A short shaft inside the tilting head of a robot wrist. It passes the drive of the last axis from a bevel wheel to a mitre gear. Positions are along its axis, from the wrist centre.

- Mitre gear: bore 17 mm, hub from 17.2 to 31.5 mm, key 5 × 5 × 12 mm.
- Two angular-contact bearings, bore 15 mm, from 32 to 54 mm.
- Bevel wheel: bore 14 mm, hub from 54.5 to 70.5 mm, key 5 × 5 × 12 mm.
- Shims, 0.5 mm as fitted, lie on both sides of the bearings and set the meshes.
- The bevel wheel goes on last, from the open outer end, and the whole row must be clamped from there.
- Torque 17 N m rated, 45 N m peak, reversing; runs in grease.
- 200 a year.

Everything but the mitre gear slides on from the outer end, so the diameters step down that way: 17, 15 and 14 mm. The step at 31.5 mm is a 1 mm shoulder against which shims, bearings and bevel wheel are clamped. An M5 thread in the outer end takes the clamping screw. The shaft ends at 70 mm, half a millimetre inside the wheel's hub, so a washer presses on the hub and not on the shaft.

It is turned from 42CrMo4 and the seats are ground. The gear seats are 0.03 mm over size for a press fit.

The weakest place is the 14 mm seat, where the 3 mm keyseat lies over the thread. Counting only the 11 mm circle left under the key, 45 N m gives about 180 MPa of shear. The key is worked harder: without help from the press fit its flank would bear 6.4 kN on 7 × 2 mm, about 460 MPa at peak.

The part in FreeCAD (millimetres):

```python
"""Cross shaft."""

import math
import FreeCAD as App
import Part
from FreeCAD import Vector

PRESS = 0.03
PITCH = {3: 0.5, 4: 0.7, 5: 0.8, 6: 1, 8: 1.25, 10: 1.5, 12: 1.75, 16: 2}
MID_KEY = (5, 12, 3)
SMALL_ANGULAR = (15, 35, 11)
MITRE_HUB, WHEEL_6_HUB = (17.2, 31.5), (54.5, 70.5)


def spun(profile):
    """Revolves (radius, level) about the z axis."""
    points = [Vector(r, 0, z) for r, z in profile]
    face = Part.Face(Part.makePolygon(points + points[:1]))
    return face.revolve(Vector(0, 0, 0), Vector(0, 0, 1), 360)


def tapped(m, a, b):
    """Blind threads from a down to b; the tap drill runs three pitches further."""
    drill = round(m - PITCH[m] + 0.01, 1)
    bottom = b - 3 * PITCH[m]
    tip = bottom - drill / 2 * math.tan(math.radians(20))
    return spun([(0, a), (m / 2, a), (m / 2, b), (drill / 2, b), (drill / 2, bottom), (0, tip)])


def keyseat(d, z, key):
    width, length, depth = key
    x, r = d / 2 - depth, width / 2
    low, high = z - length / 2 + r, z + length / 2 - r
    edges = [
        Part.LineSegment(Vector(x, r, low), Vector(x, r, high)),
        Part.Arc(Vector(x, r, high), Vector(x, 0, high + r), Vector(x, -r, high)),
        Part.LineSegment(Vector(x, -r, high), Vector(x, -r, low)),
        Part.Arc(Vector(x, -r, low), Vector(x, 0, low - r), Vector(x, r, low)),
    ]
    face = Part.Face(Part.Wire([e.toShape() for e in edges]))
    return face.extrude(Vector(depth + 1, 0, 0))


start = MITRE_HUB[0]
end = WHEEL_6_HUB[1] - 0.5
shoulder = WHEEL_6_HUB[0] - 0.2
edge = 0.3
r_mitre, r_bearing, r_wheel = (17 + PRESS) / 2, SMALL_ANGULAR[0] / 2, (14 + PRESS) / 2

shaft = spun([
    (0, start),
    (r_mitre - edge, start),
    (r_mitre, start + edge),
    (r_mitre, MITRE_HUB[1] - edge),
    (r_mitre - edge, MITRE_HUB[1]),
    (r_bearing, MITRE_HUB[1]),
    (r_bearing, shoulder),
    (r_wheel, shoulder),
    (r_wheel, end - edge),
    (r_wheel - edge, end),
    (0, end),
])
shaft = shaft.cut(tapped(5, end, end - 11))
shaft = shaft.cut(keyseat(17, sum(MITRE_HUB) / 2, MID_KEY))
shaft = shaft.cut(keyseat(14, sum(WHEEL_6_HUB) / 2, MID_KEY))

result = shaft
Part.show(result)
```
